Four bolts hold a steel fuel tank to the rails of a generator frame. At each one we need something soft between flange and rail, so that the tank neither rattles nor rubs through its paint.

From the rail's top face: the tank's flange is 1.6 mm thick, its underside 4 mm up, with a 13 mm hole. An M6 bolt clamps a steel spacer, 9 mm outside and 5.6 mm long, under an 18 mm washer, which also covers the flange. A full tank weighs about 6 kg, so each place carries 15 N, and 60 N in a jolt. Petrol gets spilt here. 200,000 a year.

The spacer takes the bolt's load, so the bush only has to carry the tank and take up the slack. I make it a short collar with a neck, in NBR because petrol will run over it.

The collar is 18 mm across, like the washer, and 4.8 mm thick when free. The bolted gap is 4 mm, so it is squeezed 0.8 mm, or 17 %. That keeps the flange pressed up against the washer and stops the rattle. The flange bears on it only outside the 13 mm hole, over 122 mm², and there a 60 N jolt adds only 0.5 MPa.

The neck fills the flange's 13 mm hole with a 2 mm wall round the spacer, so the sheet can't rub on steel sideways. It is 1.6 mm high, as thick as the flange. The free bush is thus 6.4 mm tall, and the washer comes down to 5.6 mm, so it squeezes the neck by 0.8 mm too. That does no harm: the rubber can bulge at the collar's rim, and the washer still lands on the spacer.

The 9 mm bore fits the spacer. The shape has no undercut, so it comes out of a simple compression mould with many cavities.

The part in CadQuery (millimetres):

```python
"""Tank bush."""

import cadquery as cq

TANK_TOP_T = 0.8
BUSH_H, BUSH_SQUEEZE, BUSH_NECK, SPACER_D = 4, 0.8, 13, 9
SPACER_L = BUSH_H + 2 * TANK_TOP_T

result = (
    cq.Workplane("XY")
    .workplane(offset=-BUSH_SQUEEZE)
    .circle(9)
    .extrude(BUSH_SQUEEZE + BUSH_H)
    .faces(">Z")
    .workplane()
    .circle(BUSH_NECK / 2)
    .extrude(SPACER_L - BUSH_H)
    .faces(">Z")
    .workplane()
    .hole(SPACER_D)
)
```
